Please draw the lid for a small locker in the foredeck of an unmanned boat. The foredeck is 3 mm ASA, painted, and its top should look and feel unbroken, so that lines don't catch.

The opening is 170 mm across the boat and 224 mm fore and aft, with 20 mm corners. A 10 mm thick ledge is bonded under its rim, reaches 20 mm into the opening at each side and has two M5 threads at x ±75, on the opening's mid-length. There is no ledge under the last 45 mm at the aft end. Crews wear gloves and carry one hex key. Someone may lean on that aft edge with 100 N. The locker needn't be watertight. One per boat, 10 a year.

To lie flush, the lid takes the foredeck's own thickness and plastic: 3 mm ASA, laser-cut and painted with it.

It measures 167 x 221 mm with 18.5 mm corners, which leaves 1.5 mm all round for paint and for the opening's tolerance. Two 5.5 mm holes meet the ledge's threads. The sheet is too thin to sink an M5 head, so low rounded heads, 2.8 mm high, are all that stands proud.

It needs no handle. With the screws out, a gloved thumb presses the aft end, where there is no ledge, and the front tips up. A handle or finger hole would catch lines.

That unsupported end is also the weak place. With 100 N on the edge, 43.5 mm from the ledge, the bending stress fore and aft averages 4,350 N mm / 250 mm³ = 17 MPa. The lid also sags between the side ledges, which are 130 mm apart. If the free 43.5 mm strip alone carries a palm 80 mm wide in its middle, that makes 50 N x (65 - 20) mm = 2,250 N mm, and 2,250 / 65 mm³ = 35 MPa. ASA yields at about 45 MPa, so it stands this too, but without much to spare.

CAD program (build123d, mm):

```python
"""Locker lid."""

from build123d import *

CLEAR = {3: 3.4, 4: 4.5, 5: 5.5, 6: 6.6, 8: 9, 10: 11}
COVER_WALL = 3
LOCKER_W = 170
LOCKER_L = 224
LOCKER_R = 20
LOCKER_SCREW = 75


def cut_outs(points, d):
    """Round holes in the sketch being drawn."""
    with Locations(*points):
        Circle(d / 2, mode=Mode.SUBTRACT)


LOCKER_SCREWS = [(s * LOCKER_SCREW, 0) for s in (1, -1)]

with BuildPart() as lid:
    with BuildSketch():
        RectangleRounded(LOCKER_W - 3, LOCKER_L - 3, LOCKER_R - 1.5)
        cut_outs(LOCKER_SCREWS, CLEAR[5])
    extrude(amount=COVER_WALL)

result = lid.part
```
